An AC contactor's magnet loses its pull at every current zero, and this part must delay the flux in part of an outer pole so that the armature stays closed against 82 N of springs. The pole is 22 mm thick and lies 22 to 32 mm from the core's middle; across its face, centred 24.8 mm out, runs a slot 2 mm deep, 1.6 mm wide at the mouth and 1.9 mm at the floor. The armature strikes the pole face at every closing, so nothing may stand above it, the coil's bobbin ends 21.4 mm from the middle and the coil's tags begin at 41.5 mm, and 2,000 parts are needed a year.

A closed copper loop round part of the pole carries an induced current, and its flux lags behind the rest. The slot leaves 2 mm of pole face inside it and 6.4 mm outside, so a loop through the slot and round the outer edge shades 6.4 / 8.4 = 76% of the face.

Resistance decides how well it works, so I use ETP copper with no joint, 1.5 x 1.5 mm in section: 0.0175 x 0.063 / 2.25 = 0.5 milliohm cold. At 2,000 a year the rings are laser-cut from sheet and tumbled; a blanking die would have little to do.

The opening, 22.1 x 6.5 mm, passes over the pole with 0.05 mm a side. The inner limb drops through the slot's mouth and is staked down from 1.5 to 1.25 mm, which spreads it into the wider floor and locks it against the blows. It then lies 0.75 mm below the pole face, and the other three limbs 0.5 mm below.

The model, in OpenSCAD:

```openscad
// Shading ring.

$fn = 96;

CORE_L = 64;
CORE_STACK = 22;
// the ring, 0.6 milliohm hot, shades three quarters of its pole face
RING_Y = 24.8;
RING_W = 1.5;
RING_T = 1.5;
RING_SLOT = 2;
RING_STAKED = 1.25;
RING_R = 1;

// The dovetail in an outer pole face, standing on its floor, filled up to a height.
module ring_slot(height) {
    foot = RING_W / 2 + 0.2;
    mouth = RING_W / 2 + 0.05;
    top = foot + (mouth - foot) * height / RING_SLOT;
    translate([RING_Y, 0])
        polygon([[-foot, 0], [foot, 0], [top, height], [-top, height]]);
}

module shading_ring_blank() {
    inner = RING_Y + RING_W / 2;
    outer = CORE_L / 2 + 0.05;
    opening = [CORE_STACK + 0.1, outer - inner];
    translate([0, (inner + outer) / 2, 0])
        linear_extrude(height = RING_T)
            difference() {
                offset(r = RING_R)
                    square([for (s = opening) s + 2 * RING_W - 2 * RING_R], center = true);
                square(opening, center = true);
            }
}

// Its inner side is staked down until it fills the core's dovetail.
module shading_ring() {
    difference() {
        shading_ring_blank();
        translate([-CORE_STACK / 2, RING_Y - RING_W, RING_STAKED])
            cube([CORE_STACK, 2 * RING_W, RING_SLOT - RING_STAKED]);
    }
    rotate([90, 0, 90])
        linear_extrude(height = CORE_STACK, center = true)
            ring_slot(RING_STAKED);
}

shading_ring();
```
